In a wire bonder, a cam sets the height of the bonding lever through this link. Both swing on one 8 mm axle. Datum: the axle's axis and the link's middle plane; y points rearward, z up, x to the right.

- Two ball bearings 8 x 16 x 5 on the axle, outer faces 8 mm either side of the middle plane. A sleeve 6 mm long, bonded into the bore between them, is the shoulder for both outer rings. The lever begins 10 mm to the right.
- Cam follower: ball bearing 4 x 13 x 5, axis at y 0, z 110, its middle at x 7.5, on a shim 1 mm thick. The cam turns behind it, its rim from x 4 to x 11.
- An M4 contact screw points down at y 92, its tip at z 24. The lever pushes up on it with 0.3 N.
- A return spring pulls rearward with 7 N on an M4 post at y 0, z 56, on the right.
- A stop screw and a sensor rod bear on it at y 7, at z 59 and z 70.
- Swing 2.9°. Height must repeat to hundredths of a millimetre.
- 200 a year.

The link is a bell crank: one arm up to the cam, one back to the contact screw. Everything acts close to one plane, so I mill it from 6061 plate with arms 8 mm thick and anodise it.

A hub 24 mm across and 16 mm long is bored right through at 15.99 mm, so both bearings sit in one bore and stay in line. That leaves a 4 mm wall.

The follower sees 7 × 56 / 110 = 3.6 N. The upright is 11 mm deep at its top. Even reckoned so over the full 110 mm, it bends by 3.6 × 110³ / (3 × 69,000 × 887) = 0.026 mm, and the nearly steady load makes that repeat. Its straight rear face at y 7 serves both stop screw and sensor.

Above the sensor that face slopes in, to y 5 from z 90 up. Run on straight past the follower, whose rim ends at y 6.5, it would let the cam overlap the upright by 0.5 mm, side against side at x 4 with no gap: the cam could rub there, or push the upright instead of the follower and falsify the height. At y 5 the upright stands 1.5 mm clear of the cam's rim, and keeps 3 mm beside the follower's M4 thread.

The rear arm is 10 mm high, which gives the contact screw 10 mm of thread. Radii of 6 to 20 mm join the arms to the hub.

CAD program (CadQuery, mm):

```python
"""Height link. The origin lies on the axle's axis, 25 mm to the right of the link's middle plane."""

import cadquery as cq

BEARING_SEAT = 15.99  # M7, for the 688 bearings
PIVOT_Z = 240
LINK_BEARINGS = (-33, -22)
FOLLOWER_ARM = 110
CONTACT_Y = 92
CONTACT_X = -25
SPRING_Z = 296


def outline(corners):
    """A sketch through corners (u, v, radius)."""
    points = [c[:2] for c in corners]
    sketch = cq.Sketch().polygon(points + points[:1])
    for u, v, radius in corners:
        sketch = sketch.reset().vertices(cq.selectors.NearestToPointSelector((u, v, 0))).fillet(radius)
    return sketch.reset()


def bearing_hub(body, seats):
    """A hub along x, bored through for two bearings 688 and the sleeve between them."""
    length = seats[1] + 5 - seats[0]
    end = cq.Workplane("YZ", origin=(seats[0], 0, 0))
    return body.union(end.circle(24 / 2).extrude(length)).cut(end.circle(BEARING_SEAT / 2).extrude(length))


# Above z 80 the upright's rear face slopes in, clear of the cam
profile = outline([(-13, -13, 13), (13, -13, 12), (14, 32, 6), (100, 32, 2), (100, 42, 2), (7, 42, 6), (7, 80, 6), (5, 90, 6), (5, FOLLOWER_ARM + 6, 5), (-6, FOLLOWER_ARM + 6, 5), (-8, 30, 20), (-13, 10, 20)])
link = cq.Workplane("YZ", origin=(CONTACT_X - 4, 0, 0)).placeSketch(profile).extrude(8)
link = bearing_hub(link, LINK_BEARINGS)
link = link.cut(
    cq.Workplane("YZ", origin=(CONTACT_X - 4, 0, 0))
    .pushPoints([(0, FOLLOWER_ARM), (0, SPRING_Z - PIVOT_Z)])
    .circle(4 / 2)
    .extrude(8)
)
link = link.cut(cq.Workplane("XY", origin=(CONTACT_X, CONTACT_Y, 32)).circle(4 / 2).extrude(10))

result = link
```
